The right side of a bench chromatography machine closes the case, yet leaves a bay for test tube racks open. Distances run back from the machine's front, up from the bench and inward from the panel's outer face, in mm.
- Rack bay: open from 98 to 365 up, forward of the bay wall at 350 back.
- Base: underside 10 up, edge 17 in.
- Bay wall: side flange 350 to 372 back, up to 288.
- Deck: side flange 382 to 404 up.
- Front panel: from 50 back at 384 up, leaning back 7 degrees.
- Fascia: rear edge 10 back, up to 100 up.
- Bottle tray: rests at 614 up with up to 100 N; M4 screws 604 up, 173 and 403 back.
- Rear panel: front face 428 back; M4 screws 12 in, at 60, 260 and 590 up.
- Power switch: 16 diameter, 45 back, 69 up.
- Two 25 mm feet under the base: 37 in, 65 and 400 back.
- Solvent splashes and ethanol wiping; 1,000 a year.

The open bay makes this panel a C, whose upper half hangs on a rear column 75 mm wide. The bottles' 100 N acts about 135 mm ahead of the column's middle: 13,500 N mm over 2 x 75²/6 = 1,875 mm³ is 7 N/mm². So 2 mm 5052-H32 is ample, even with no help from the inner walls. Laser and brake need no dedicated tools at 1,000 a year.

The lower edge rolls under with a 16 mm outside radius and laps 23 mm beneath the base, which gives room for spot welds. Notches of 28 mm let the feet through to the base. Along the bay's lower edge an 18 mm flange folds inward, so a hand reaching for a rack meets a bend, and the low strip is stiffened. The other cut edges are brushed round before powder coating.

A 22 mm rear flange holds three M4 clinch nuts, so the rear panel comes off with screws from outside.

The power switch's hole is cut at 16.4 mm. Powder coating narrows it by 0.1 to 0.2 mm, which leaves at least 16.2 mm for the switch's 16 mm thread; a hole cut at 16 mm would end up to 0.2 mm too small. The only other holes in the outer face are the bottle tray's two, which their screws close: even one open 4 mm hole would let splashed solvent in to the electronics.

The part in build123d (millimetres):

```python
"""Right panel. x runs right from the machine's middle, so the outer face is at x = 180; y runs back from the front, z up from the bench."""

from math import radians, tan
from build123d import *

T, BEND_R = 2, 2
B = T + BEND_R
FLANGE = 22
CLEAR = {3: 3.4, 4: 4.5, 5: 5.5}
CLINCH = {3: 4.2, 4: 5.4}
SIDE, BACK, TOP = 180, 430, 614
UNDER = 8
SKIRT_R = 16
BASE_Z = 12
FASCIA_Y = 10
LEDGE_Z = 98
LEDGE_W = 18
BAY_Y = 350
BROW_Z = 365
DECK_Z = 384
FRONT_Y = 50
LEAN = 7  # of the front panel, in degrees
UP = (0, 0, 1)
DOWN = (0, 0, -1)
LEFT = (-1, 0, 0)
RIGHT = (1, 0, 0)
AFT = (0, 1, 0)
CUT = Mode.SUBTRACT
FLIP = Rot(180, 0, 0)


def at(x, y, z, way=UP):
    """A place whose z axis points along way."""
    return Plane((x, y, z), x_dir=AFT if way[0] else RIGHT, z_dir=way).location


def on(frames, places):
    return [frame * place for frame in frames for place in places]


def behind(places, depth):
    return on(places, [Pos(0, 0, -depth) * FLIP])


BUTTON = at(SIDE, 45, 69, RIGHT)
FEET = [Pos(x, y, BASE_Z - T) for x in (-143, 143) for y in (65, 400)]
TRAY_SCREWS = [at(way[0] * SIDE, y, 604, way) for way in (LEFT, RIGHT) for y in (173, 403)]
REAR_SCREWS = [at(x, BACK, z, AFT) for x, z in [(x, z) for x in (-168, -86, 168) for z in (60, 260, 590)] + [(40, 24), (110, 396), (-86, 558)]]


def boss(places, d, z0, z1, mode=Mode.ADD):
    with Locations(*on(places, [Pos(0, 0, (z0 + z1) / 2)])):
        Cylinder(d / 2, abs(z1 - z0), mode=mode)


def drill(places, d, depth, point=False):
    boss(places, d, -depth, 0, CUT)
    if point:
        with Locations(*behind(places, depth)):
            Cone(d / 2, 0, d / 2 / tan(radians(70)), align=(Align.CENTER, Align.CENTER, Align.MIN), mode=CUT)


def prism(plane, corners, amount, taper=0, mode=Mode.ADD):
    """Extrudes an outline; a corner's third number is its radius."""
    with BuildSketch(plane) as outline:
        Polygon(*[corner[:2] for corner in corners], align=None)
        for x, y, r in [corner for corner in corners if len(corner) == 3 and corner[2]]:
            fillet(outline.vertices().sort_by_distance((x, y, 0))[0], r)
    return extrude(outline.sketch, amount, taper=taper, mode=mode)


def flange(start, end, out, up, height=FLANGE, r=BEND_R, angle=90, t=T):
    """Bends a flange toward up on the edge from start to end of the sheet's outer face."""
    plane = Plane(start, out, Vector(out).cross(Vector(up)))
    with BuildSketch(plane) as section:
        with Locations((0, r + t)):
            Circle(r + t)
            Circle(r, mode=CUT)
            spokes = [Vector(0, -3 * (r + t)).rotate(Axis.Z, a) for a in (0, angle / 2, angle)]
            Polygon((0, 0), *[(v.X, v.Y) for v in spokes], align=None, mode=Mode.INTERSECT)
        with Locations(Pos(0, r + t) * Rot(0, 0, angle) * Pos(0, -r - t)):
            Rectangle(height - r - t, t, align=Align.MIN)
    run = Vector(end) - Vector(start)
    extrude(section.sketch, run.length, dir=run.normalized())


def side_sheet(way, outline, front):
    """A side panel with its rounded lower edge and its rear flange."""
    x = way * SIDE
    prism(Plane.YZ.offset(x), [(front, UNDER + SKIRT_R), (BACK - T - B, UNDER + SKIRT_R), (BACK - T - B, TOP), *outline], -way * T)
    flange((x, front, UNDER + SKIRT_R), (x, BACK - T - B, UNDER + SKIRT_R), DOWN, (-way, 0, 0), 40, SKIRT_R - T)
    flange((x, BACK - T - B, 30), (x, BACK - T - B, TOP), AFT, (-way, 0, 0))
    drill(TRAY_SCREWS, CLEAR[4], T)
    drill(REAR_SCREWS, CLINCH[4], 2 * T)
    drill(FEET, 28, T)


with BuildPart() as part:
    edge = LEDGE_Z - 6
    side_sheet(1, [(FRONT_Y + (TOP - DECK_Z) * tan(radians(LEAN)), TOP), (FRONT_Y, DECK_Z), (FRONT_Y, BROW_Z, 4),
                   (BAY_Y - 1, BROW_Z, 10), (BAY_Y - 1, edge), (FASCIA_Y, edge)], FASCIA_Y)
    flange((SIDE, FASCIA_Y, edge), (SIDE, BAY_Y - 4, edge), UP, LEFT, LEDGE_W, 4)
    drill([BUTTON], 16.4, T)  # clears the switch's 16 mm thread after powder coating

result = part.part
```
